The sensor end of an underwater vehicle is heavy and needs lift in the free space behind its moving sensors. Datum: the front face of the flat frame that carries the piece, on the axis; x starboard, y up, depth measured forward.
- Lift: at least 2.5 N in sea water of 1,025 kg/m³.
- The sensors and their cables swing to within 40 mm of the frame's face.
- A gearcase starts at x 34, and a post ends at x -61.8.
- Above, a bracket's underside is at y 97. Below, a cable passes at (14, -82) and climbs to (60, -64).
- A round shell encloses all this, its inside 108.5 mm from the axis.
- Four M4 cap screws on 9 mm washers stand 5 mm off the face at (±27, ±70). They must stay clear.
- The frame offers M4 threads at (-40, 0) and (0, 80).
- Dives to 300 m, 30 bar. One per vehicle, 40 a year.

Lift is volume times the difference in density, so the piece fills the space between its neighbours. Closed-cell PVC foam of 300 kg/m³, rated for 450 m, takes the 30 bar.

The block is 92 wide, 156 high and 32 thick. That leaves 8 mm to the sensors' swing and about 2 mm to gearcase and post. Its volume is about 433 cm³, so it lifts 433 x (1.025 - 0.300) = 314 g, or 3.1 N.

It is milled from a slab in outline, with no tooling. The lower edge stops at y -62, above two of the screw heads. The upper starboard corner is cut away round the third, and a 12 mm hole clears the fourth. The notch's inside corner is R9, so a 16 mm cutter can run round it. The upper port corner needs its R20: it then reaches 104 mm from the axis and clears the shell by 4 mm, where a square one would reach 111.5 mm and hit it. Two 4.5 mm holes take the fixing screws.

The part in build123d (millimetres):

```python
"""Nose float. Fills the room behind the sensors' sweep. Z points aft: the piece's front is at z = 0, the frame's face at z = 32."""

from build123d import *

NOSE_FLOAT, NOSE_FLOAT_T, FLOAT_SCREWS = (-60, 32, -62, 94), 32, [(-40, 0), (0, 80)]
LINER_SCREWS = [(x, y) for x in (-27, 27) for y in (-70, 70)]
CLEAR = {3: 3.4, 4: 4.5, 5: 5.5, 6: 6.6}  # ISO 273, medium
CUT = Mode.SUBTRACT
DOWN = (Align.CENTER, Align.CENTER, Align.MAX)


def outline(points, plane=Plane.XZ):
    """A sketch through corners (u, v), or (u, v, radius) where they are rounded."""
    with BuildSketch(plane) as sketch:
        with BuildLine():
            Polyline([p[:2] for p in points], close=True)
        make_face()
        for u, v, radius in (p for p in points if len(p) == 3):
            fillet(sketch.vertices().sort_by_distance((u, v, 0))[0], radius)
    return sketch.sketch


def drilled(places, d, depth, above=0.2):
    with Locations(*[place * Pos(0, 0, above) for place in places]):
        Cylinder(d / 2, depth + above, align=DOWN, mode=CUT)


(port, starboard, bottom, top), (head_x, head_y) = NOSE_FLOAT, LINER_SCREWS[-1]
with BuildPart() as part:
    extrude(outline([(port, bottom, 20), (starboard, bottom, 20), (starboard, head_y - 8, 3), (head_x - 8, head_y - 8, 9), (head_x - 8, top, 10), (port, top, 20)], Plane.XY), NOSE_FLOAT_T)
    drilled([Pos(x, y, NOSE_FLOAT_T) for x, y in FLOAT_SCREWS], CLEAR[4], NOSE_FLOAT_T)
    drilled([Pos(-head_x, head_y, NOSE_FLOAT_T)], 12, NOSE_FLOAT_T)

result = part.part
```
